A tail panel on an unmanned aeroplane has thin plastic skins over two spars. This one stands near the rear, ahead of the hinged control surface. Sizes in mm; y is measured forward from the hinge line.

- It spans between two printed end ribs whose inner faces are 366.5 apart. They can take up to 11 of its length each, in pockets 3.3 wide and 6.3 high.
- The skins' inside faces are 10.8 apart at y = 12 and diverge forward at about 0.16 per mm.
- The control surface's curved front lip swings up to y = 8.9 between the skins.
- Load: about 15 N of air force from the control surface, spread along the span.
- Both tail panels need one: 120 a year.

The spar should stand close to the hinge, where the load comes in, but clear of the moving lip. I put its rear face at y = 12, which leaves 3 mm at full travel.

There the skins leave 10.8 mm, or 10.6 mm after the glue. I take that height at the rear edge, so a square-cut strip fits under the taper. With 15 N spread over 366 mm the moment is 15 × 0.366 / 8 = 0.69 N m. On 3 × 10.6 mm that gives 12 MPa, comfortable for birch plywood, so 3 mm sheet is enough.

The ends step down to tenons 6 mm high and 11 mm long, which enter the ribs' pockets and are bonded there. The shoulders set the distance between the ribs while the glue cures.

I leave the web solid. At 10.6 mm high, slots would leave only thin rails and save a gram or two. The laser cuts the whole outline in one pass.

The part in FreeCAD (millimetres):

```python
"""Tail rear spar, drawn flat about its own centre: x along the span, y up its height, z through the sheet.

TAIL_LE and TAIL_SPAR_Y are the aircraft's y, forward positive, in which the hinge line lies at -1077.
"""

import math
import FreeCAD as App
import Part
from FreeCAD import Vector

BOND = 0.1  # epoxy line
PLY_3 = 3
SKIN = 0.8
EDGE = 2 * SKIN + BOND  # trailing edge
PLUG = 8  # how far the end ribs reach under the skins
BOOM_X = 335
TAIL_SLOPE = 37
TAIL_LE = -915
TAIL_CHORD = 215
TAIL_NOSE, TAIL_HALF = 76, 12.3  # the section runs straight behind its nose
APEX_W = 22
ROOT_W = 15
TAIL_SPAR_Y = (-968, -1063.5)
TAIL_TENON, TAIL_TENON_L = (14, 6), 11
INSIDE = SKIN + BOND
TAIL_SPAN = BOOM_X / math.cos(math.radians(TAIL_SLOPE))
TAIL_TE = TAIL_LE - TAIL_CHORD
TAIL_TAPER = (TAIL_HALF - EDGE / 2) / (TAIL_CHORD - TAIL_NOSE)
TAIL_ENDS = (APEX_W, TAIL_SPAN - ROOT_W)
TAIL_L = TAIL_ENDS[1] - TAIL_ENDS[0]
TAIL_CLEAR = TAIL_L / 2 - PLUG - BOND


def tail_half(y, depth=0.0):
    return EDGE / 2 + (y - TAIL_TE) * TAIL_TAPER - depth * math.hypot(1, TAIL_TAPER)


def centred_box(length, height):
    return Part.makeBox(length, height, PLY_3, Vector(-length / 2, -height / 2, -PLY_3 / 2))


def tail_spar(k):
    half = min(tail_half(TAIL_SPAR_Y[k] + side, INSIDE) for side in (-PLY_3 / 2, PLY_3 / 2))
    spar = centred_box(2 * TAIL_CLEAR, 2 * half)
    tenons = centred_box(2 * (TAIL_CLEAR + TAIL_TENON_L), TAIL_TENON[k])
    return spar.fuse(tenons).removeSplitter()


def make_tail_rear_spar():
    return tail_spar(1)


result = make_tail_rear_spar()
Part.show(result)
```
